Please design the plate that clamps a quadcopter's four arm roots from above and carries its flight boards. Measure from the centre of the board stack, with x across and the nose toward -y.

The arms lie underneath. M3 screws come down at (±32.9, -19.7) and (±30.5, 37.6), close to where the arms leave the body, and hold against up to 104 N as an arm pries upward. M3 screws also pass at (±12.7, -44.6) and (±12.7, 35.6), where 6 mm standoffs stand on top.

The boards mount on M3 studs on a 30.5 mm square. Their press nuts enter from above, with a knurled shank 4.3 mm across and 1.7 mm long that must stay clear of the arms. Smaller boards use M2 on a 20 mm square. Live electronics sit just above, and the craft flies over damp grass. Keep it light. Yearly need: 2,000.

With live boards just above and damp below, I want a plate that neither conducts nor rusts. It is 2 mm G10 laminate, routed from sheet. The thickness holds the whole 1.7 mm shank of the press nuts with 0.3 mm to spare above the arms.

The outline goes only where something is clamped: four ears over the arm screws, a waist round the stack, and lobes of 3.3 mm radius under the standoffs. The ears put the screw heads right over the place where an arm pries upward, so the 104 N does not have to bend the plate across a gap.

The nut holes are 4.2 mm, which gives the 4.3 mm knurl its bite. Other M3 holes are 3.2 mm and M2 holes 2.2 mm. Four rounded triangles lighten the middle and leave a cross between the small stack's holes. One more window lies ahead of them. All window corners are rounded for the cutter.

The model, in build123d:

```python
"""Upper plate."""

import math
from build123d import *

PLATE_T = 2
BEVEL = 0.3
BODY_HALF = 16
WAIST_HALF = 17
M3_CLEAR = 3.2
M2_CLEAR = 2.2
NUT_HOLE = 4.2
STACK = 30.5  # mates with the 30.5 x 30.5 M3 flight stack
MINI_STACK = 20  # mates with the 20 x 20 M2 flight stack
NOSE_POST = (12.7, -81.3)
FRONT_POST = (NOSE_POST[0], -44.6)
REAR_POST = (NOSE_POST[0], 35.6)
LOBE_R = BODY_HALF - NOSE_POST[0]
LOBE_X = BODY_HALF - 2 * LOBE_R
FRONT_ARM = {"motor": (98.6, -37.3), "angle": -15, "ear": 68, "side": -1, "heel": -21, "belly": (0, 13.4), "tip": (18.8, 12.2), "throat": 26}
REAR_ARM = {"motor": (88.8, 95.9), "angle": 45, "ear": 82.5, "side": 1, "heel": -24.5, "belly": (0, 13.2), "tip": (19.2, 10), "throat": 18}
EAR_R = 5
ARMPIT_R, WAIST_FRONT_R, WAIST_REAR_R, CROTCH_R = 10, 12, 39, 2
UPPER_NOTCH_Y = (-41, 28)
PETAL = [(0, 1.4, 1.6), (5.9, 7.5, 1.5)]
LEAD_WINDOW = [(0, -21, 1), (8.3, -25.8, 1), (7.9, -21.3, 1.5), (0, -11.5, 1.5)]


def both(*points):
    """Each point, and its twin on the -x side."""
    return [(side * x, y) for x, y in points for side in (1, -1)]


def square(pitch, y=0):
    return both((pitch / 2, y - pitch / 2), (pitch / 2, y + pitch / 2))


def symmetric(half):
    """The corners of a whole outline from those of its +x half."""
    return half + [(-x, y, r) for x, y, r in reversed(half) if x]


def rounded_edges(corners, closed=True):
    """Lines and tangent arcs through corners (x, y, radius)."""
    edges, turns = [], []
    for i, (x, y, r) in enumerate(corners):
        here = Vector(x, y)
        if not r:
            turns.append((here, here, here))
            continue
        back, ahead = ((Vector(*c[:2]) - here).normalized() for c in (corners[i - 1], corners[(i + 1) % len(corners)]))
        half = math.acos(back.dot(ahead)) / 2
        reach = r / math.tan(half)
        turns.append((here + back * reach, here + (back + ahead).normalized() * (r / math.sin(half) - r), here + ahead * reach))
    for i, (start, middle, end) in enumerate(turns):
        if (end - start).length > 1e-6:
            edges.append(Edge.make_three_point_arc(start, middle, end))
        following = turns[(i + 1) % len(turns)][0]
        if (closed or i < len(turns) - 1) and (following - end).length > 1e-6:
            edges.append(Edge.make_line(end, following))
    return edges


def profile(corners):
    """A face inside corners (x, y, radius)."""
    face = Face(Wire(rounded_edges(corners)))
    return face if face.normal_at().Z > 0 else -face


def rim(face):
    return face.outer_wire().edges()


def on_arm(arm, along, across=0):
    """A point of the frame, given from the motor axis in the arm's own axes."""
    p = Vector(along, across).rotate(Axis.Z, arm["angle"]) + Vector(*arm["motor"])
    return p.X, p.Y


def flank(arm, across, x):
    """Where a line beside the arm's centre line reaches x."""
    x0, y0 = on_arm(arm, 0, across)
    return x, y0 + (x - x0) * math.tan(math.radians(arm["angle"]))


def ear(arm):
    return [(*on_arm(arm, EAR_R - arm["ear"], across), EAR_R) for across in (-EAR_R, EAR_R)]


EARS = both(*(on_arm(arm, -arm["ear"]) for arm in (FRONT_ARM, REAR_ARM)))
SHORT_POSTS = both(FRONT_POST, REAR_POST)
CLAMP = [
    (*flank(FRONT_ARM, -EAR_R, BODY_HALF), ARMPIT_R), *ear(FRONT_ARM),
    (*flank(FRONT_ARM, EAR_R, WAIST_HALF), WAIST_FRONT_R), (*flank(REAR_ARM, -EAR_R, WAIST_HALF), WAIST_REAR_R),
    *ear(REAR_ARM), (*flank(REAR_ARM, EAR_R, BODY_HALF), CROTCH_R),
]
FRONT_LOBE = [(LOBE_X, FRONT_POST[1] - LOBE_R, LOBE_R), (BODY_HALF, FRONT_POST[1] - LOBE_R, LOBE_R)]
REAR_LOBE = [(BODY_HALF, REAR_POST[1] + LOBE_R, LOBE_R), (LOBE_X, REAR_POST[1] + LOBE_R, LOBE_R)]


def cluster(y=0):
    """Four rounded triangles that leave a cross between them."""
    return [Pos(0, y) * Rot(0, 0, turn) * profile(symmetric(PETAL)) for turn in range(0, 360, 90)]


with BuildPart() as plate:
    with BuildSketch():
        front = [(0, UPPER_NOTCH_Y[0], 3), (11.2, FRONT_POST[1] - LOBE_R, LOBE_R), FRONT_LOBE[1]]
        back = [*REAR_LOBE, (LOBE_X, UPPER_NOTCH_Y[1] + 3, 3), (0, UPPER_NOTCH_Y[1], 5)]
        add(profile(symmetric(front + CLAMP + back)))
    extrude(amount=PLATE_T)
    chamfer(rim(plate.faces().sort_by(Axis.Z)[-1]), BEVEL)
    with BuildSketch():
        add(profile(symmetric(LEAD_WINDOW)))
        add(cluster())
    extrude(amount=PLATE_T, mode=Mode.SUBTRACT)
    with Locations(*EARS, *SHORT_POSTS):
        Hole(M3_CLEAR / 2)
    with Locations(*square(STACK)):
        Hole(NUT_HOLE / 2)
    with Locations(*square(MINI_STACK)):
        Hole(M2_CLEAR / 2)

result = plate.part
```
